Over six power modules and a power monitor lies the fixed top of a 1OU shelf. Let x start at the middle and y at the front. The shelf's side walls are 1 mm thick and 533 apart over their outsides; partitions with 10 mm flanges reach up to the same level, and the top is to be welded to both. Modules, 40 high, have 1.7 mm free above them and rattle; their middles are at x ±35.85, ±107.55 and ±179.25. The monitor's spring latch has a fin 0.8 thick at x 249.6, y 8 to 18, that must catch in this part when someone pulls. Its socket hangs from two M3 screws at x 236.75, y 155 and 163. A removable cover begins at y 516.5. Make 500 a year, for dry rooms.

The walls and partitions below carry it everywhere, so this can stay a flat 1 mm galvanised sheet without a single bend. It is 516 long, half a millimetre short of the cover. At 532 it is 1 mm narrower than the shelf, which leaves half of each wall's edge bare as a seat for the weld.

Twelve dimples near the front, two over each module at 21.5 mm from its middle, reach 0.8 mm down and cut the free height there from 1.7 to 0.9 mm. They are low forms with a 2 mm flat, which a turret punch presses in the same setting as it cuts the outline.

The latch slot is 2.5 x 11.6, so the fin has 0.8 mm of play at each end and enters even if the monitor sits a little to one side. Two 3.8 mm holes let the socket's screws find their threads.

The part in CadQuery (millimetres):

```python
"""Shelf lid. z starts at the shelf's underside, 42.7 below this sheet."""

import cadquery as cq

SIDES = (-1, 1)
THIN = 1
END_PLAY = 0.8
SHELF_W = 533
SHELF_H = 43.7
BAY_PITCH = 71.7
MOUTH = 220
LID_L = 516
BAYS = [(i - 2.5) * BAY_PITCH for i in range(6)]
DIMPLE_X, DIMPLE_Y, DIMPLE_D, DIMPLE_H = 21.5, 10, 2, 0.8
CARRIER_X = (MOUTH + SHELF_W / 2 - THIN) / 2
CLIP_T, CLIP_R = 0.8, 3.2  # the latch's leaf and its bend; a finger presses it free with about 5 N
CLIP_X = -0.75
CLIP_W = 8
CLIP_FIN = (8, 18)
SOCKET_SCREWS = [(-6, y) for y in (155, 163)]


def emboss(body, z, points, d, high, t):
    """Dimples that rise downwards from the sheet's lower face at z; d is their flat top."""
    cone = cq.Solid.makeCone(d / 2 + high, d / 2, high, dir=cq.Vector(0, 0, -1))
    cones = (
        cq.Workplane("XY", origin=(0, 0, z))
        .pushPoints(points)
        .eachpoint(lambda loc: cone.moved(loc), True)
    )
    return body.union(cones).cut(cones.translate((0, 0, t)))


fin = (CARRIER_X + CLIP_X + CLIP_W / 2 + CLIP_R + CLIP_T / 2, sum(CLIP_FIN) / 2)
lid = (
    cq.Workplane("XY", origin=(0, 0, SHELF_H - THIN))
    .box(SHELF_W - THIN, LID_L, THIN, centered=(True, False, False))
    .faces(">Z")
    .workplane(origin=(0, 0, SHELF_H))
    .pushPoints([(CARRIER_X + u, y) for u, y in SOCKET_SCREWS])
    .hole(3.8)
    .pushPoints([fin])
    .rect(2.5, CLIP_FIN[1] - CLIP_FIN[0] + 2 * END_PLAY)
    .cutBlind(-THIN)
)
dimples = [(b + s * DIMPLE_X, DIMPLE_Y) for b in BAYS for s in SIDES]  # they steady the modules
lid = emboss(lid, SHELF_H - THIN, dimples, DIMPLE_D, DIMPLE_H, THIN)

result = lid
```
